- Falling basketballs, 232 to 243 mm across, pass a gate and must drop along a vertical axis into a throwing head. This part is the front wall of that drop.
- Datum: that axis, and heights above the floor; y is negative to the front.
- It hangs from the underside of a steel deck at 1,205 mm, with a round opening 280 mm across on the axis.
- The gate's roller pushes from the rear. A ball at rest must lie on this part at about 880 mm.
- A stiffening bar 4 mm thick will be welded across its front, near 857 mm. The bar's ends, 140 mm to each side of the axis, are braced to the deck.
- Below, the tilting head sweeps 160 mm round a level axis at y −180, 622 mm high. The head also swivels 90° each way about the datum axis, and takes its level axis with it.
- Load: a 0.62 kg ball that has fallen 2.1 m, 13 J.
- Make 600 a year.

The opening lets balls come down up to 24 mm off the axis, and the gate pushes them forward, so the wall has to lead them back. I use one 4 mm sheet of S235, laser-cut and bent once.

It hangs straight at y −146 down to a knee at 962 mm, then slopes 14° to the rear for 180 mm. Two straps remain at its lower end, with a 122 mm gap that the ball sinks into. It leaves with its centre within about 12 mm of the axis, for both ball sizes. The toe ends at 787 mm, about 180 mm from the head's tilt axis when the head faces forward. As the head swivels, that axis comes within 166 mm of the toe's outer corners, so they clear the sweep by 6 mm.

The sheet is 252 mm wide but mostly open. Two rungs tie the straps. Between them a 22 mm middle bar carries the resting ball, which would otherwise sink into the gap. The lower rung, 9 mm wide, lies where the stiffening bar is welded on. The braces at that bar's ends take the falling ball's push, which would bend the straps if they hung alone. Windows and straps come from the one laser cut.

CAD program (build123d, mm):

```python
"""Front guide. Two straps, joined by two rungs and a middle bar, that lead the ball back onto the drop axis, clear of the tilting head."""

import math
from build123d import *

SIDES = (1, -1)


def sin(angle):
    return math.sin(math.radians(angle))


def cos(angle):
    return math.cos(math.radians(angle))


def tan(angle):
    return math.tan(math.radians(angle))


def polar(r, angle, about=(0, 0)):
    return about[0] + r * cos(angle), about[1] + r * sin(angle)


def grid(xs, ys, about=(0, 0)):
    return [(about[0] + x, about[1] + y) for x in xs for y in ys]


def both(v):
    return v, -v


MAST_TOP = 1205
GUIDE_Y, GUIDE_T, GUIDE_BEND_Z, GUIDE_LEAN, GUIDE_SLOPE, STRAP = -146, 4, 962, 14, 180, (75, 126)
RUNG = (104, 113)


def outline(corners):
    """The face within corners (x, y) or (x, y, radius)."""
    spans, edges = [], []
    for a, b, c in zip(corners[-1:] + corners[:-1], corners, corners[1:] + corners[:1]):
        p = Vector(*b[:2])
        u, v = (Vector(*a[:2]) - p).normalized(), (Vector(*c[:2]) - p).normalized()
        r, half = (b[2] if len(b) > 2 else 0), u.get_angle(v) / 2
        spans.append((p + u * (r / tan(half)), p + (u + v).normalized() * (r / sin(half) - r), p + v * (r / tan(half))) if r else (p,))
    for span, after in zip(spans, spans[1:] + spans[:1]):
        if len(span) == 3:
            edges.append(Edge.make_three_point_arc(*span))
        if (after[0] - span[-1]).length > 1e-4:
            edges.append(Edge.make_line(span[-1], after[0]))
    return Face(Wire(edges))


def inset(corners, by, closed=True):
    """The parallel on the left of the corners: inside, where they run anticlockwise."""
    points, out = [Vector(*c[:2]) for c in corners], []
    for k, p in enumerate(points):
        u, v = (p - points[k - 1]).normalized(), (points[(k + 1) % len(points)] - p).normalized()
        if not closed:
            u, v = (v, v) if k == 0 else (u, u) if k == len(points) - 1 else (u, v)
        q = p + Vector(-u.Y - v.Y, u.X + v.X) * (by / (1 + u.dot(v)))
        out.append((q.X, q.Y, *[r - by * math.copysign(1, u.cross(v).Z) for r in corners[k][2:]]))
    return out


def folded(corners, t):
    """The section of a sheet, t thick on the left of the corners. Bends have an inside radius of t, unless the corner gives its own."""
    face = [corners[0]]
    for a, b, c in zip(corners, corners[1:], corners[2:]):
        left = (b[0] - a[0]) * (c[1] - b[1]) > (b[1] - a[1]) * (c[0] - b[0])
        face.append(b if len(b) > 2 else (*b, 2 * t if left else t))
    face.append(corners[-1])
    return outline(face + inset(face, t, closed=False)[::-1])


def along(a, b, share=0.5):
    """A place on the line from a to b of the side view: y runs along the line, and z points to its left."""
    way = Vector(0, b[0] - a[0], b[1] - a[1])
    return Location(Plane(origin=Vector(0, *a[:2]) + way * share, x_dir=(1, 0, 0), z_dir=Vector(1, 0, 0).cross(way)))


KNEE = (GUIDE_Y, GUIDE_BEND_Z)
TOE = polar(GUIDE_SLOPE, GUIDE_LEAN - 90, KNEE)

inner, outer = STRAP
with BuildPart() as guide:
    extrude(Plane.YZ * folded([TOE, KNEE, (GUIDE_Y, MAST_TOP)], GUIDE_T), outer, both=True)
    with BuildSketch(Plane.XZ):
        with Locations((0, MAST_TOP)):
            RectangleRounded(2 * inner, 2 * (MAST_TOP - GUIDE_BEND_Z - 18), 5)
        with Locations(*grid(both(36), [GUIDE_BEND_Z - 7])):
            Rectangle(50, 30)
    extrude(amount=200, mode=Mode.SUBTRACT)
    with BuildSketch(Plane(along(TOE, KNEE, 1))):
        with Locations(*grid(both(36), [-RUNG[0]])):
            Rectangle(50, RUNG[0] - 10, align=(Align.CENTER, Align.MIN))
        with Locations((0, -GUIDE_SLOPE)):
            Rectangle(122, 2 * (GUIDE_SLOPE - RUNG[1]))
            for s in SIDES:
                add(outline([(s * 112, -1), (s * (outer + 1), -1), (s * (outer + 1), 60)]))
                add(outline([(s * 60, -1), (s * 85, -1), (s * 60, 16)]))
    extrude(amount=10, both=True, mode=Mode.SUBTRACT)

result = guide.part
```
